Needed: 2,000 a year of the locking piece in a plier's ratchet. It must trail over the teeth in either direction, block the reverse, and return to its middle position beyond either end of the rack.

Datum: handle pivot; angles from the handle's length.

- It turns on a 3.95 mm journal at radius 66.3 mm, at 12°.
- The rack is 3.04 mm thick. Its tooth tips are at radius 62.7 mm, 1.48 mm apart and about 0.5 mm deep. Beyond the teeth it drops to 60.2 mm.
- There is 3.3 mm of room between the parts above and below.
- A light tension spring of 0.4 mm wire centres it. The spring's far end lies from the journal at −9.4°.
- A 3 mm screwdriver, entering 5.3 mm from the journal on the side away from the teeth, must be able to push it free.
- Worst load: 1.3 kN along the nose.
- Greased, indoors.

The nose has to reach past the tooth tips, 3.6 mm from the journal, but clear the relief at 6.1 mm. At 5.2 mm long it does both, with 0.9 mm to spare when centred.

It is symmetrical, so it locks either way. It tapers from 2.6 mm at the journal's centre to 1.3 mm at the tip, with 0.3 mm corners that sit between the teeth. The worst load gives 1,300 / (1.3 × 3.04) = 330 MPa across the tip. I therefore use hardened 42CrMo4, laser-cut from the same 3.04 mm thickness as the rack, reamed in the bore before hardening and finished at the nose. The bore has only 0.05 mm of play on the journal, too little to leave to the laser.

The hub is 6.4 mm across a 4 mm bore and stays 0.4 mm off the teeth.

The tail's 1.6 mm spring eye is 4.5 mm from the journal, turned 21° from the nose's line. With the nose pointing at the pivot, eye and spring then line up, which makes that the rest position. The same tail gives the screwdriver something to push.

The part in FreeCAD (millimetres):

```python
"""Pawl, drawn about the journal's axis at mid-thickness, not the handle pivot; the nose points along -x, which is toward the pivot at rest."""

from math import cos, radians, sin
import FreeCAD as App
import Part
from FreeCAD import Vector


def polar(radius, angle):
    return (radius * cos(radians(angle)), radius * sin(radians(angle)))


RACK_T = 3.04
PAWL_L = 5.2
PAWL_HUB = 6.4
PAWL_BORE = 4
NOSE_W = 1.3
NOSE_ROOT = 2.6
NOSE_R = 0.3
EYE_REACH, EYE_ANGLE = 4.5, -21
PAWL_EYE, EYE_D, EYE_BOSS = polar(EYE_REACH, EYE_ANGLE), 1.6, 3.4


def pawl_body(length=PAWL_L, corner=NOSE_R):
    """It trails either way from its middle position, and its square nose then stands against the teeth's flanks."""
    z = -RACK_T / 2
    up = Vector(0, 0, RACK_T)
    hub = Part.makeCylinder(PAWL_HUB / 2, RACK_T, Vector(0, 0, z))

    outline = Part.makePolygon([
        Vector(0, NOSE_ROOT / 2, z),
        Vector(-length, NOSE_W / 2, z),
        Vector(-length, -NOSE_W / 2, z),
        Vector(0, -NOSE_ROOT / 2, z),
        Vector(0, NOSE_ROOT / 2, z),
    ])
    nose = Part.Face(outline).extrude(up)
    corners = [
        e for e in nose.Edges
        if all(abs(v.X + length) < 1e-6 for v in e.Vertexes)
        and abs(e.Vertexes[0].Z - e.Vertexes[-1].Z) > RACK_T / 2
    ]
    nose = nose.makeFillet(corner, corners)

    r = EYE_BOSS / 2
    a, b = Vector(0, -r, z), Vector(EYE_REACH, -r, z)
    c, d = Vector(EYE_REACH, r, z), Vector(0, r, z)
    outline = Part.Wire([
        Part.LineSegment(a, b).toShape(),
        Part.Arc(b, Vector(EYE_REACH + r, 0, z), c).toShape(),
        Part.LineSegment(c, d).toShape(),
        Part.LineSegment(d, a).toShape(),
    ])
    eye = Part.Face(outline).extrude(up)
    eye.rotate(Vector(0, 0, 0), Vector(0, 0, 1), EYE_ANGLE)

    return hub.multiFuse([nose, eye]).removeSplitter()


bore = Part.makeCylinder(PAWL_BORE / 2, RACK_T + 2, Vector(0, 0, -RACK_T / 2 - 1))
eye_hole = Part.makeCylinder(EYE_D / 2, RACK_T + 2, Vector(*PAWL_EYE, -RACK_T / 2 - 1))

result = pawl_body().cut(bore).cut(eye_hole).removeSplitter()
Part.show(result)
```
